A field instrument carries a round gauge, Ø65.5 mm, that needs protection from sideways knocks. Take the line through the instrument's two handles as datum: the gauge's centre lies 73.5 mm behind it. The protection is held where the handles meet the head, in two opposed recesses 30.8 mm high and 2.5 mm deep whose floors are 45.8 mm apart. An M12 stud stands in the middle of each, and a Ø25.4 handle clamps down on whatever fills the recess, flush with the head's sides. Leave at least 10 mm free around the gauge, and let the part slide in from behind. The gauge is screwed in after it, while the part still stands 6 mm out of its place; then the part goes home and the studs are screwed in. It lives outdoors; the yearly need is 500.

Both ends must fill a 2.5 mm recess, so one strip of that thickness can make the whole guard: S235 steel, 30 mm wide, with 0.4 mm of play above and below.

The strip runs straight out of the recesses, flares at 40° and closes in a loop of Ø103 outside, centred 71 mm behind the handles. The gauge then has 13.7 mm free at the far side, its tightest place. The knees have 4 mm inside radius, more than the thickness, so the strip bends without cracking.

The holes are Ø13 for the M12 studs, and that play takes up the spread of rolling. The ends run 14.5 mm past the holes, so each handle's face bears on strip all round.

The blank is laser cut with its holes, bent at the knees and rolled. Zinc under black powder coat protects it outdoors.

The model, in FreeCAD:

```python
"""Guard. A strap round the gauge; the handles' axis is the x axis."""

from math import cos, radians, sin, tan

import FreeCAD as App
import Part
from FreeCAD import Vector

HANDLE_THREAD = 12
BODY_HEX = 50.8
GUARD_T, GUARD_W, GUARD_D, GUARD_Y = 2.5, 30, 103, 71
GUARD_FLARE, GUARD_BEND, GUARD_TAIL = 40, 4, 14.5
GUARD_HOLE = HANDLE_THREAD + 1
SEAT = BODY_HEX / 2 - GUARD_T  # floor of the recesses
LOOP_R = GUARD_D / 2 - GUARD_T
LOOP_START = (LOOP_R * cos(radians(GUARD_FLARE)), GUARD_Y - LOOP_R * sin(radians(GUARD_FLARE)))
KNEE_Y = LOOP_START[1] - (LOOP_START[0] - SEAT) / tan(radians(GUARD_FLARE))

# centre of the bend at the knee
BEND_X = SEAT + GUARD_BEND + GUARD_T
BEND_Y = KNEE_Y - (GUARD_BEND + GUARD_T) * tan(radians(GUARD_FLARE / 2))


def filled_outline(t):
    """The area within the strap, t outside its inner face, as a solid."""
    bend_r = GUARD_BEND + GUARD_T - t
    loop_r = LOOP_R + t
    flare = radians(GUARD_FLARE)
    x = SEAT + t
    z = -GUARD_W / 2
    mid_x, mid_y = BEND_X - bend_r * cos(flare / 2), BEND_Y + bend_r * sin(flare / 2)
    end_x, end_y = BEND_X - bend_r * cos(flare), BEND_Y + bend_r * sin(flare)
    loop_x, loop_y = loop_r * cos(flare), GUARD_Y - loop_r * sin(flare)

    right_tail, left_tail = Vector(x, -GUARD_TAIL, z), Vector(-x, -GUARD_TAIL, z)
    right_bend, left_bend = Vector(x, BEND_Y, z), Vector(-x, BEND_Y, z)
    right_mid, left_mid = Vector(mid_x, mid_y, z), Vector(-mid_x, mid_y, z)
    right_end, left_end = Vector(end_x, end_y, z), Vector(-end_x, end_y, z)
    right_loop, left_loop = Vector(loop_x, loop_y, z), Vector(-loop_x, loop_y, z)
    top = Vector(0, GUARD_Y + loop_r, z)

    outline = [
        Part.LineSegment(right_tail, right_bend),
        Part.Arc(right_bend, right_mid, right_end),
        Part.LineSegment(right_end, right_loop),
        Part.Arc(right_loop, top, left_loop),
        Part.LineSegment(left_loop, left_end),
        Part.Arc(left_end, left_mid, left_bend),
        Part.LineSegment(left_bend, left_tail),
        Part.LineSegment(left_tail, right_tail),
    ]
    wire = Part.Wire([curve.toShape() for curve in outline])
    return Part.Face(wire).extrude(Vector(0, 0, GUARD_W))


guard = filled_outline(GUARD_T).cut(filled_outline(0))
guard = guard.cut(
    Part.makeCylinder(GUARD_HOLE / 2, GUARD_D, Vector(-GUARD_D / 2, 0, 0), Vector(1, 0, 0))
)

result = guard
Part.show(result)
```
